Wind can drive rain over the top edge of the cover on an outdoor electrical box. This part catches that water under the box's top cap and leads it outside. Depths are taken down from the underside of the cap's crown, and distances back from the front edge of the box's sides.

- The cover's inner face lies against the front edge. Its top edge is 9.5 mm down.
- The sides are 330 mm apart over their outer faces. Each is notched 23.8 mm down and 9.3 mm back, open to the top and front.
- The crown is free for attachment up to 25 mm back, where the sides' tabs begin.
- A meter's round flange stands behind the cover and rises to 27.5 mm below the crown.
- The part must also close the box behind the cover's top edge, without a gasket.
- It carries only water. Yearly need: 60,000.

Water that comes over the cover's edge has to land in a channel with both ends outside the box. A strip of one constant section does this, so it is stamped and bent from coil. Galvanised steel of 0.8 mm is enough, because the part carries no load.

A 14 mm lap lies under the crown for spot welds and ends 2 mm short of the tabs. From it a wall drops 23.5 mm and closes the box. The floor then runs 9 mm forward, and a 13 mm lip rises behind the cover. The lip stops 1 mm below the cover's top edge, so water that passes the edge falls into the trough.

The floor's underside clears the meter's flange by 4 mm. At 330 mm long, the gutter ends flush with the outer faces of the sides and drips outside them. It has 0.3 mm of play in the notches.

The part in build123d (millimetres):

```python
"""Gutter. It closes the box behind the cover's top edge and leads rain that is driven over it out through the sides.

x runs down from the underside of the cap's crown, y along the gutter from its middle, and z forward from 9 mm behind the sides' front edge.
"""

from build123d import *

BEND_R = 1.2
WIDTH = 330
GUTTER_T, GUTTER_W, GUTTER_H, GUTTER_LIP, GUTTER_LAP = 0.8, 9, 23.5, 13, 14  # behind the cover's top edge
GUTTER_PATH = [(GUTTER_T / 2, -GUTTER_LAP), (GUTTER_T / 2, GUTTER_T / 2), (GUTTER_H - GUTTER_T / 2, GUTTER_T / 2),
               (GUTTER_H - GUTTER_T / 2, GUTTER_W - GUTTER_T / 2), (GUTTER_H - GUTTER_LIP, GUTTER_W - GUTTER_T / 2)]


def bent(path, t, r):
    """Section of a strip t thick along a centre line, with bends of inside radius r."""
    with BuildSketch() as section:
        with BuildLine():
            FilletPolyline(path, radius=r + t / 2) if len(path) > 2 else Line(path)
        trace(line_width=t)
    return section.sketch


with BuildPart() as gutter:
    extrude(Plane.XZ * bent(GUTTER_PATH, GUTTER_T, BEND_R), WIDTH / 2, both=True)

result = gutter.part
```
